A small circuit board measures RF voltage and current where 2 kW at 13.56 MHz enters our matching box. It needs a shield from the RF room behind it. Take x from the case's output side, y from its front and z from the shelf's upper face.

The board stands upright at y = 12 to 13.6, from x = 23 to 93 and z = 4 to 46. The front panel's inner face, at y = 2, closes the front, and the shelf closes the bottom. A 10 mm round feed rod runs rearwards through the board at x = 44, z = 25. The line should stay at 50 ohm where the rod leaves the shield.

The shelf offers M3 threads at x = 28 and 88, y = 73. A grommet 31 mm across, at (80, 45), brings up the board's cable. The rod's support post begins at y = 92, and a nut on the panel reaches down to z = 51.

The shield goes in after the board is wired, and before the rod. 300 a year.

Panel and shelf already close two sides, so the can needs only a back, a roof and two cheeks. With its front and bottom open it drops over the wired board and slides forwards.

The rod leaves through a 23 mm hole. In air that gives 60 × ln(23/10) = 50 ohm, so the shield doesn't upset the line. The gap round the rod is 6.5 mm, for a peak of √(2,000 × 50) × 1.414 = 447 V.

The can is 84 mm wide and 50 mm high, which clears the board and stays 1 mm under the panel's nut. Its back is at y = 66, behind the grommet. A 14 mm foot turns rearwards there, so both screws are reached from above. The front edges stop 0.5 mm short of the panel, so that the screws set its place.

It is laser-cut and bent from 1.5 mm aluminium 5052-H32. A conversion coat keeps the foot's contact with the shelf conductive.

The model, in FreeCAD:

```python
"""Sensor can.

The origin is the middle of the back's outer face, at (58, 66, 25) in the brief's measures.
x runs as in the brief, y runs down and z rearwards. SHELF_Z and INPUT_Z count from the case's underside.
"""

import FreeCAD as App
import Part
from FreeCAD import Vector

T = 2
THIN = 1.5
SHELF_Z = 171
CLEAR = {2: 2.4, 2.5: 2.9, 3: 3.4, 4: 4.5, 5: 5.5, 6: 6.6}
INPUT_X, INPUT_Z = 44, 196
FEED_D = 10
CAN_X, CAN_Y, CAN_W, CAN_H, CAN_FOOT = 58, 66, 84, 50, 14


def bend(sheet, points, radius):
    """Round the edges whose middles are at the points."""
    edges = [e for e in sheet.Edges if any(e.CenterOfMass.distanceToPoint(p) < 1e-4 for p in points)]
    return sheet.makeFillet(radius, edges)


def folded(points, outer, inner, way, width, t=T):
    """Sheet with the given outline, bent at an inside radius of one thickness."""
    section = Part.Face(Part.makePolygon(points + points[:1]))
    sheet = section.translated(way * (-width / 2)).extrude(way * width)
    sheet = bend(sheet, [points[i] for i in outer], 2 * t)
    return bend(sheet, [points[i] for i in inner], t)


def channel(across, leg, width, t=T):
    """A U with its outer face on z = 0."""
    side = across / 2
    points = [
        Vector(-side, 0, -leg),
        Vector(-side, 0, 0),
        Vector(side, 0, 0),
        Vector(side, 0, -leg),
        Vector(side - t, 0, -leg),
        Vector(side - t, 0, -t),
        Vector(-side + t, 0, -t),
        Vector(-side + t, 0, -leg),
    ]
    return folded(points, (1, 2), (5, 6), Vector(0, 1, 0), width, t)


t, leg, side = THIN, CAN_Y - T - 0.5, CAN_H / 2
can = channel(CAN_W, leg, CAN_H - 4 * t, t)
points = [
    Vector(0, side, CAN_FOOT),
    Vector(0, side, -t),
    Vector(0, -side + t, -t),
    Vector(0, -side + t, -leg),
    Vector(0, -side, -leg),
    Vector(0, -side, 0),
    Vector(0, side - t, 0),
    Vector(0, side - t, CAN_FOOT),
]
can = can.fuse(folded(points, (1, 5), (2, 6), Vector(1, 0, 0), CAN_W - 4 * t, t)).removeSplitter()

# 50 ohm round the feed rod
feed = Vector(INPUT_X - CAN_X, SHELF_Z + CAN_H / 2 - INPUT_Z, 0)
can = can.cut(Part.makeCylinder(2.3 * FEED_D / 2, 6, feed, Vector(0, 0, -1)))

for x in (-30, 30):
    screw = Vector(x, side - t, CAN_FOOT / 2)
    can = can.cut(Part.makeCylinder(CLEAR[3] / 2, 6, screw, Vector(0, 1, 0)))

result = can
Part.show(result)
```
